- 1,200 a year, four to a robot.
- It continues a frame rail out to the end cover, and keeps water from a swivelling caster out of the electrics bay beside it.
- Datum: robot's middle at floor level; x across, y toward the end.
- Rail: outer face at x 140; the wall lies flush with it.
- End wall: outer face at y 509.8, welded to this part.
- Floor pan: top at z 34.8, 4.76 mm thick, may be slotted. Its upturned edge has its inner face at y 593.7, its top at z 70 and an inside bend radius of 5 mm.
- End cover, removable: inner face at y 598.5, underside of its ledge at z 171.5.
- The caster sweeps in to x 145.5.

The wall has to close a corner bounded by welded steel on two sides and by a removable cover on the other two. It is flat S235, 3.04 mm thick and laser cut, so it welds to the frame and lies inside the rail's line, 5.5 mm clear of the caster.

Its outline follows the neighbours. The lower outer corner has a 6 mm radius to clear the pan's 5 mm bend, and the edge stands 0.4 mm off the pan's upturned edge. Above that edge, at z 71, the wall steps out to y 597.5. It stops 1 mm short of the cover's face and ledge, so the cover comes off without scraping, and only a narrow gap is left for spray. One 40 mm tab in the pan locates it for welding.

CAD program (CadQuery, mm):

```python
"""Splash wall. Carries a rail on to the end skirt, and shuts the bay's end off from the caster's well.

Drawn lying flat: x here is the robot's y, and y is the height above the floor. z is the thickness, from the inner face (z = 0, the robot's x 136.96) to the outer face at the robot's x 140.
"""

import cadquery as cq

SKIRT_T = 1.52
BRACKET_T = 3.04
FRAME_T = 4.76
FRAME_R = 5  # inside radius of the base pan's bends
LENGTH = 1200
HALF_L = LENGTH / 2
CLEARANCE, PAN_TOP = 30, 70
FLOOR_Z = CLEARANCE + FRAME_T
WALL_Y = 505
CORE_Y = WALL_Y + FRAME_T
SPLASH_TOP = 170.5
TAB_L, TAB_H, TAB_PLAY = 40, 4, 0.4
SPLASH_Y = CORE_Y + 35

foot, end, step = HALF_L - SKIRT_T - FRAME_T - TAB_PLAY, HALF_L - SKIRT_T - 1, PAN_TOP + 1

wall = (
    cq.Workplane("XY")
    .polyline([
        (CORE_Y, FLOOR_Z),
        (foot, FLOOR_Z),
        (foot, step),
        (end, step),
        (end, SPLASH_TOP),
        (CORE_Y, SPLASH_TOP),
    ])
    .close()
    .extrude(BRACKET_T)
)
wall = wall.edges(cq.selectors.NearestToPointSelector((foot, FLOOR_Z, BRACKET_T / 2))).fillet(FRAME_R + 1)
wall = wall.edges(cq.selectors.NearestToPointSelector((end, SPLASH_TOP, BRACKET_T / 2))).fillet(2)

tab = (
    cq.Workplane("XY")
    .center(SPLASH_Y, FLOOR_Z - TAB_H)
    .box(TAB_L, TAB_H, BRACKET_T, centered=(True, False, False))
)

result = wall.union(tab)
```
